Design the roof of a glue melter's console: it frames the sloping control panel and has the opening for pouring in pellets. Depths run from the cabinet's front, heights from the floor.

- The wall beneath is 390 mm wide, with 35 mm round front corners. The slope's outer face starts at depth 0, height 712, and rises at 30 degrees; the level top is at 905.
- The panel is 306 mm square, centred 198 mm up the slope. Its support frame lies 10 mm below the outer face.
- The filling chute measures 265 x 78 mm inside, centred at depth 383, and ends at 901. No pellet may miss it.
- Two lid hinges take M3 screws 144.2 mm either side of the middle, at depths 402 and 415.
- The rear panel ends at 849, at depth 463 to 465.

Hands lean on it all day. Quantity: 60 a year.

Slope, level top and rear edge are one 2 mm DC01 sheet, laser cut and bent. The ridge and rear edge are rolled to a 30 mm outside radius, because people lean there. The rear edge comes down to 850, 1 mm above the panel below.

The panel's window is framed by flanges bent down to 10 mm, where the support frame is welded. They stand 308 mm apart, so the panel has a 1 mm gap all round, and they stiffen a sheet that has lost most of its slope. Each is 292 mm long; the corners stay open so that the four bends don't collide. That leaves cut edges at these corners, 12 mm each way, and at the flanges' ends, just where hands lean. Sharp, they could cut a hand, so they are broken by 0.3 mm, like the sheet's outer edges, before the roof is painted.

The filling opening is 258 x 72 mm. Its edge overhangs the chute by at least 3 mm on every side, so pellets fall inside. Four 4.2 mm holes take clinch nuts for the hinges. The front corners are trimmed to an ellipse, which is how the wall's 35 mm radius appears on a 30 degree slope.

CAD program (CadQuery, mm):

```python
"""Console top."""

import math
import cadquery as cq

SHEET_BREAK = 0.3
CLINCH = {3: (4.2, 6.3, 1.5), 4: (5.4, 7.9, 2)}  # self-clinching nuts: hole, body, height

CABINET_W, CABINET_D, CABINET_R, CABINET_T, CABINET_TOP = 390, 465, 35, 2, 905
CREASE_Z = 712
SLOPE = 30
TOP_R = 30
TOP_SKIRT_Z = 850
PANEL = 306
PANEL_S = 198
PANEL_DEPTH = 10
PANEL_GAP = 1
FILLER, FILLER_Y = (258, 72), 383  # its edge overhangs the chute all round
PIVOT_Y = 429
PIVOT_X = (130, 144.2)
PIVOT_SCREWS = (-14, -27)
TOP_PIVOT_SCREWS = [(s * PIVOT_X[1], y) for s in (-1, 1) for y in PIVOT_SCREWS]
RISE = math.tan(math.radians(SLOPE))
SLOPE_PLANE = cq.Plane(
    origin=(0, 0, CREASE_Z),
    xDir=(1, 0, 0),
    normal=(0, -math.sin(math.radians(SLOPE)), math.cos(math.radians(SLOPE))),
)  # the console's outer face
TOP_START = SLOPE_PLANE.toWorldCoords((0, 0, -CABINET_T))
WINDOW = PANEL + 2 * PANEL_GAP  # between the flanges that frame the panel
WINDOW_CUT, WINDOW_FLANGE = WINDOW + 4 * CABINET_T, WINDOW - 16
PANEL_PLANE = cq.Plane(
    origin=SLOPE_PLANE.toWorldCoords((0, PANEL_S, 0)), xDir=(1, 0, 0), normal=SLOPE_PLANE.zDir
)
TOP_CORNER = (CABINET_R, CABINET_R / math.cos(math.radians(SLOPE)))

# Folded sheet
outer_y = (CABINET_TOP - CREASE_Z) / RISE
inner_y = TOP_START.y + (CABINET_TOP - CABINET_T - TOP_START.z) / RISE
top = (
    cq.Workplane("YZ", origin=(-CABINET_W / 2, 0, 0))
    .polyline([
        (0, CREASE_Z),
        (outer_y, CABINET_TOP),
        (CABINET_D, CABINET_TOP),
        (CABINET_D, TOP_SKIRT_Z),
        (CABINET_D - CABINET_T, TOP_SKIRT_Z),
        (CABINET_D - CABINET_T, CABINET_TOP - CABINET_T),
        (inner_y, CABINET_TOP - CABINET_T),
        (TOP_START.y, TOP_START.z),
    ])
    .close()
    .extrude(CABINET_W)
)
for y, z, radius in [
    (inner_y, CABINET_TOP - CABINET_T, TOP_R - CABINET_T),
    (CABINET_D - CABINET_T, CABINET_TOP - CABINET_T, TOP_R - CABINET_T),
    (outer_y, CABINET_TOP, TOP_R),
    (CABINET_D, CABINET_TOP, TOP_R),
]:
    top = top.edges(cq.selectors.NearestToPointSelector((0, y, z))).fillet(radius)

# Front corners, filler opening and window
corner = (
    cq.Workplane(SLOPE_PLANE)
    .moveTo(CABINET_W / 2 - CABINET_R, 0)
    .ellipseArc(*TOP_CORNER, angle1=-90, angle2=0)
    .lineTo(CABINET_W / 2, 0)
    .close()
    .extrude(-CABINET_T)
)
filler = (
    cq.Workplane("XY", origin=(0, FILLER_Y, CABINET_TOP - CABINET_T))
    .rect(*FILLER)
    .extrude(CABINET_T)
    .edges("|Z")
    .fillet(6)
)
window = cq.Workplane(PANEL_PLANE).rect(WINDOW_CUT, WINDOW_CUT).extrude(-CABINET_T)
top = top.cut(corner).cut(corner.mirror("YZ")).cut(filler).cut(window)

# Broken edges of the outer side, without the lines where its bends begin and end
# the flanges then fill the window's broken edge, except at its open corners
top = (
    top.faces(cq.selectors.DirectionSelector(SLOPE_PLANE.zDir))
    .add(top.faces(">Z"))
    .add(top.faces(">Y"))
    .edges()
    .filter(lambda e: e.Length() < CABINET_W - 1 or e.Center().z < TOP_SKIRT_Z + 1)
    .add(top.edges("%CIRCLE").filter(lambda e: e.radius() > TOP_R - 1))
    .chamfer(SHEET_BREAK)
)

# Window flange, drawn about the panel's centre
flange = (
    cq.Workplane("XZ", origin=(0, WINDOW_FLANGE / 2, 0))
    .polyline([
        (WINDOW_CUT / 2 + 1, 0),
        (WINDOW / 2, 0),
        (WINDOW / 2, -PANEL_DEPTH),
        (WINDOW / 2 + CABINET_T, -PANEL_DEPTH),
        (WINDOW / 2 + CABINET_T, -CABINET_T),
        (WINDOW_CUT / 2 + 1, -CABINET_T),
    ])
    .close()
    .extrude(WINDOW_FLANGE)
    .edges(cq.selectors.NearestToPointSelector((WINDOW / 2 + CABINET_T, 0, -CABINET_T)))
    .fillet(CABINET_T)
    .edges(cq.selectors.NearestToPointSelector((WINDOW / 2, 0, 0)))
    .fillet(2 * CABINET_T)
)
flange = (
    flange.faces(">Z or <X")
    .edges("#Y or <Z")
    .add(flange.edges("%CIRCLE").filter(lambda e: e.radius() > 1.5 * CABINET_T))
    .chamfer(SHEET_BREAK)
)
for angle in range(0, 360, 90):
    place = cq.Location(PANEL_PLANE) * cq.Location((0, 0, 0), (0, 0, 1), angle)
    top = top.union(cq.Workplane(obj=flange.val().moved(place)))

# Holes for the pivots' clinch nuts
top = top.cut(
    cq.Workplane("XY", origin=(0, PIVOT_Y, CABINET_TOP))
    .pushPoints(TOP_PIVOT_SCREWS)
    .circle(CLINCH[3][0] / 2)
    .extrude(-CABINET_T)
)

result = top
```
